The rear end of a prosthetic forearm's shell needs cushioning where the wearer's own forearm lies in it, low on each side of the elbow. One shape should serve left and right.

Take the elbow axis as datum, x toward the hand. The shell's inside has a radius of 40.8 mm about an axis 3 mm above the elbow's. Its rear edge slants: at 42° from the bottom it lies at x = 4, at 58° at x = -7, and at 70° at x = -11.5. An armband's pods begin at x = 13. The upper-arm cuff has flat arms inside the shell, 34.5 to 39.1 mm from the middle, with round ends of 10.5 mm radius about the elbow axis. They swing through 110° and mustn't rub.

The payload goes through the hinge and a cradle further forward, so the pad only meets skin, with sweat. Eighty a year.

Each pad is a small, nearly triangular piece of 3 mm foam, cut flat and glued to the shell 57° from the bottom. There the rear edge would otherwise meet the skin.

Its front edge is straight, at x = 12, which leaves 1 mm to the armband's pods. The rear edge runs to a corner of nearly 90°: x = -3.5 in the middle, 4 at 10° to either side and 10 at its ends, 19° out. On the lower side that keeps it inside the shell's slanting edge. On the upper side it keeps the foam outside the 10.5 mm circle that the cuff's arm sweeps; the foam comes nearest about 16° out, where its inner face passes 11.4 mm from the elbow axis, 0.9 mm clear of the arm.

Because the outline is symmetrical about its middle, the same blank fits both sides.

The part in FreeCAD (millimetres):

```python
"""Elbow pad, drawn at the bottom of the shell. The origin lies on the shell's axis, 3 mm above the elbow's; in place the pad is turned 57 degrees about it, to either side."""

import math
import FreeCAD as App
import Part
from FreeCAD import Vector

BASE_WALL = 2.2
SOCKET_R = 43
PAD_T = 3
ELBOW_PAD = [(0, -3.5), (10, 4), (19, 10)]
ELBOW_PAD_END = 12


def between(rows, x):
    """The row at x, on curves that pass through the given rows and never overshoot them."""
    rates = [[(v - u) / (b[0] - a[0]) for u, v in zip(a, b)] for a, b in zip(rows, rows[1:])]
    slopes = [rates[0], *([2 * p * q / (p + q) if p * q > 0 else 0 for p, q in zip(a, b)] for a, b in zip(rates, rates[1:])), rates[-1]]
    k = min(max(sum(r[0] <= x for r in rows) - 1, 0), len(rows) - 2)
    h = rows[k + 1][0] - rows[k][0]
    t = (x - rows[k][0]) / h
    return [(1 + 2 * t) * (1 - t) ** 2 * a + t * (1 - t) ** 2 * h * p + t * t * (3 - 2 * t) * b + t * t * (t - 1) * h * q for a, b, p, q in zip(rows[k], rows[k + 1], slopes[k], slopes[k + 1])]


def steps(start, end, count):
    return [start + (end - start) * k / count for k in range(count + 1)]


def round_the_arm(x, angle, radius, centre):
    """A point at an angle from the bottom of a shell, toward +y."""
    return Vector(x, radius * math.sin(math.radians(angle)), centre - radius * math.cos(math.radians(angle)))


def curved_sheet(edge, end, radius, centre, thickness=PAD_T):
    """A sheet that lies round the limb, from its shaped edge to a straight end."""
    hoops = []
    for a in steps(-edge[-1][0], edge[-1][0], 48):
        start = between(edge, abs(a))[1]
        corners = [(start, radius), (end, radius), (end, radius - thickness), (start, radius - thickness)]
        hoop = [round_the_arm(x, a, r, centre) for x, r in corners]
        hoops.append(Part.makePolygon(hoop + hoop[:1]))
    return Part.makeLoft(hoops, True, False, False, 8)


ELBOW_PAD_R = SOCKET_R - BASE_WALL - 0.05

foam = curved_sheet(ELBOW_PAD, ELBOW_PAD_END, ELBOW_PAD_R, 0)

result = foam
Part.show(result)
```
